The switching mechanism of a four-pole circuit breaker hangs between two side plates, and this is the right-hand one, 10,000 a year. Its inner face lies 24 mm from the mechanism's middle plane, and the chamber wall is at 29 mm. In mm from the handle's pivot, a 4.9 mm stud, toward the line end and forward, 8 mm pins lie at 32.5 and 41 (cradle), 29.4 and 14.8 (opening stop) and -55 and 7 (latch), and a 5 mm spring pin at -63 and 16.4. The plate stands on case walls 13 mm forward, held by M4 screws 34.3 mm from the middle plane, at 51 and -75 mm. The cradle pin pushes forward with 420 N and the latch pin with 340 N; live parts at -63 to -86 mm reach to 9.3 mm behind the pivot and need 8 mm of air.

The pivots of handle, cradle and latch sit in one plate, because their distances decide how it latches and snaps. Piercing them in one progressive die keeps those distances the same from part to part. The plate is 2 mm S355, zinc plated.

The load is modest: 420 N / (8 x 2 mm) = 26 MPa under the cradle pin. At least 3.9 mm of steel remains round each 8.15 mm pin hole.

Two feet are bent outward from the same sheet and reach over the case walls to the M4 screws, so no brackets are needed. The bends have a 3 mm inner radius, one and a half times the thickness.

The rear edge has a step. Toward the load end it stays 1 mm behind the pivot, which leaves 8.3 mm of air to the live parts. Near the pivot it drops to 8 mm behind, or the stud's hole would break through the edge.

CAD program (build123d, mm):

```python
"""Right frame.

x is measured from the mechanism's middle plane, y runs toward the line end and z forward.
The handle's pivot, from which the brief measures, is at y = -10, z = 55 (YOKE).
"""

from build123d import *

def turned(point, angle):
    return Vector(point).rotate(Axis.Z, angle)


SPLIT = 68
CHAMBER = 29
AXLE = Vector(-32, 28)
OPEN = 14
HOOD = 22.5
YOKE = Vector(-10, 55)
CRADLE = Vector(22.5, 96)
LATCH = Vector(-65, 62)
LATCH_SWING = 19
SHEET = 2
FRAME_X = 24
FRAME_PIN = 8
PIN_HOLE = 8.15
STOP_PIN = 5
FOOT_X = 34.3
FEET = ((-85, 9), (41, 12))
OPEN_STOP = AXLE + turned((60, HOOD + FRAME_PIN / 2 + 1.6), OPEN)  # holds the crossbar until the buffers are in
FRAME_PINS = (CRADLE, LATCH, OPEN_STOP)
LATCH_BACK = -2
LATCH_STOP = LATCH + turned((LATCH_BACK - STOP_PIN / 2, 11.5), LATCH_SWING)
CUT = Mode.SUBTRACT


def about(middle, half):
    return middle - half, middle + half


def discs(diameter, points, mode=Mode.ADD):
    with Locations(*points):
        Circle(diameter / 2, mode=mode)


def outline(*corners, r=0):
    with BuildSketch(mode=Mode.PRIVATE) as shape:
        Polygon(*map(Vector, corners), align=None)
        if r:
            fillet(shape.vertices(), r)
    add(shape.sketch)


def bore(diameter, points, d0, d1, plane=Plane.XY, mode=CUT):
    with BuildSketch(plane.offset(d0), mode=Mode.PRIVATE) as plan:
        discs(diameter, points)
    extrude(plan.sketch, d1 - d0, mode=mode)


def strip(middle_line, thickness, radius, plane, half_width):
    """Bent strip, with the inner radius of its bends."""
    with BuildSketch(plane, mode=Mode.PRIVATE) as section:
        with BuildLine():
            FilletPolyline(*middle_line, radius=radius + thickness / 2)
        trace(line_width=thickness)
    extrude(section.sketch, half_width, both=True)


x, top, ear = FRAME_X + SHEET / 2, SPLIT + SHEET / 2, STOP_PIN / 2 + 3
(start, _), (_, end) = [about(u, width / 2) for u, width in FEET]
with BuildPart() as frame:
    with BuildSketch(Plane.YZ.offset(FRAME_X)):
        outline((start, 54), (-30, 54), (-20, 47), (end, 47), (end, 62), (CRADLE.X + 9, 62), CRADLE + Vector(8, 8), CRADLE + Vector(-8, 8), (0, 66),
                (-50, 66), LATCH_STOP + Vector(3, ear), LATCH_STOP + Vector(-ear, ear), (LATCH_STOP.X - ear, 62), (start, 62), r=1.5)
    extrude(amount=SHEET)
    for u, width in FEET:
        strip([(x, 58), (x, top), (FOOT_X + 4.7, top)], SHEET, 1.5 * SHEET, Plane.XZ.offset(-u), width / 2)
        bore(4.3, [(FOOT_X, u)], SPLIT, SPLIT + SHEET)
    bore(PIN_HOLE, FRAME_PINS, 0, CHAMBER, Plane.YZ)
    bore(5, [YOKE, LATCH_STOP], 0, CHAMBER, Plane.YZ)

result = frame.part
```
